- Make 600 a year of the gear that gives the first reduction in an electric drive wheel.
- Stations run along its shaft, in mm from the tread's middle, brake side negative.
- Driving pinion: module 2, 13 teeth, 20°, shift +0.35, teeth −81 to −63, centre distance 77, 3,000 rpm. Reduction about 4.9.
- Shaft seat 36 mm, with a round-ended key 10 × 8 × 16 standing 3 mm proud. A shaft collar ends at −80.
- A 6007 bearing starts at −62. Only its inner ring may be touched; its outer ring begins at about 53 mm diameter.
- Room: a cast chamber of radius 68 from −83 to −61. The gear is lowered in through its open top, 136 mm wide.
- Torque: 23.5 N m at motor peak, 39.4 N m in an emergency stop. Runs in grease.

With module 2 and 77 mm centres, the 13-tooth pinion leaves 64 teeth, a ratio of 4.92. The pinion's +0.35 shift is answered by −0.35 here, which keeps the centre distance. The tips come to 130.6 mm, so the gear drops through the 136 mm opening.

The teeth are 15 mm wide, from −80 to −65, inside the pinion's own width at both ends. In an emergency stop they carry 39.4 / 0.064 = 616 N.

A hub continues to −62 and meets the bearing. Its 50 mm diameter leaves 3 mm of steel over the keyway's corners and stays clear of the bearing's outer ring. The key's straight flank is 6 mm long and 3 mm high in the hub, so it sees 39.4 / 0.018 / 18 = 122 MPa at worst, which steel accepts.

The blank is turned, broached and hobbed from 16MnCr5, then case hardened for wear. The bore is ground last, as hardening moves it.

The model, in FreeCAD:

```python
"""Large gear."""

import math

import FreeCAD as App
import Part
from FreeCAD import Vector

KEYS = {5: (5, 3, 2.3), 6: (6, 3.5, 2.8), 8: (7, 4, 3.3), 10: (8, 5, 3.3)}  # DIN 6885 by width: height, depth in the shaft, depth in the hub
BACKLASH = 0.1  # off each tooth
PRESSURE_ANGLE = 20
MODULE = 2
LARGE_TEETH = 64
SHIFT = 0.35
LARGE_TIP_R = MODULE * (LARGE_TEETH / 2 + 1 - SHIFT)
LARGE_FROM, LARGE_TO, LARGE_HUB_TO, LARGE_BORE, LARGE_HUB_R = -80, -65, -62, 36, 25
COUNTER_KEY = (10, 16)
Z_AXIS = Vector(0, 0, 1)


def polar(radius, angle):
    return Vector(radius * math.cos(math.radians(angle)), radius * math.sin(math.radians(angle)), 0)


def chamfered(points):
    """An outline of (x, y) corners; (x, y, c) is a corner broken by c."""
    out = []
    for k, point in enumerate(points):
        if len(point) == 2:
            out.append(point)
            continue
        for other in (points[k - 1], points[(k + 1) % len(points)]):
            share = point[2] / math.dist(point[:2], other[:2])
            out.append((point[0] + (other[0] - point[0]) * share, point[1] + (other[1] - point[1]) * share))
    return out


def section(points):
    """Half section (radius, height) of a round piece."""
    corners = [Vector(r, 0, z) for r, z in chamfered(points)]
    return Part.Face(Part.makePolygon(corners + corners[:1]))


def flank(module, count, shift, thinning, radius):
    """Half the angle that an involute tooth spans at this radius."""
    involute = lambda angle: math.tan(angle) - angle
    pressure, pitch_r = math.radians(PRESSURE_ANGLE), module * count / 2
    thick = module * (math.pi / 2 + 2 * shift * math.tan(pressure)) - thinning
    return math.degrees(thick / (2 * pitch_r) + involute(pressure) - involute(math.acos(min(1, pitch_r * math.cos(pressure) / radius))))


def teeth(module, count, shift, tip):
    """Outline of a spur gear with a tooth on +X."""
    root = module * (count / 2 + shift - 1.25)
    side = [(r, flank(module, count, shift, BACKLASH, r)) for r in (root, 0.55 * root + 0.45 * tip, tip)]
    rise, fall = ([polar(r, way * angle) for r, angle in side] for way in (-1, 1))
    tooth = [
        Part.Arc(*rise).toShape(),
        Part.Arc(rise[2], Vector(tip, 0, 0), fall[2]).toShape(),
        Part.Arc(fall[2], fall[1], fall[0]).toShape(),
        Part.LineSegment(fall[0], polar(root, 360 / count - side[0][1])).toShape(),
    ]
    edges = [edge.rotated(Vector(), Z_AXIS, 360 * k / count) for k in range(count) for edge in tooth]
    return Part.Face(Part.Wire(edges))


def keyway(bore, width, low, high):
    return Part.makeBox(bore / 2 + KEYS[width][2], width, high - low, Vector(0, -width / 2, low))


def tooth_gaps(module, count, shift, low, high):
    """What the hob takes away between the heights low and high."""
    disc = Part.makeCylinder(module * (count / 2 + 2 + shift), high - low, Vector(0, 0, low))
    outline = teeth(module, count, shift, tip=module * (count / 2 + 1.05 + shift))
    return disc.cut(outline.translated(Vector(0, 0, low)).extrude(Vector(0, 0, high - low)))


LARGE_GEAR = [(LARGE_BORE / 2, LARGE_FROM, 1.5), (LARGE_TIP_R, LARGE_FROM), (LARGE_TIP_R, LARGE_TO), (LARGE_HUB_R, LARGE_TO), (LARGE_HUB_R, LARGE_HUB_TO), (LARGE_BORE / 2, LARGE_HUB_TO, 0.3)]

gear = section(LARGE_GEAR).revolve(Vector(), Z_AXIS, 360)
gear = gear.rotated(Vector(), Z_AXIS, 180 / LARGE_TEETH)  # puts the seam in a tooth gap
gear = gear.cut(tooth_gaps(MODULE, LARGE_TEETH, -SHIFT, LARGE_FROM, LARGE_TO))
gear = gear.cut(keyway(LARGE_BORE, COUNTER_KEY[0], LARGE_FROM, LARGE_HUB_TO))

result = gear
Part.show(result)
```
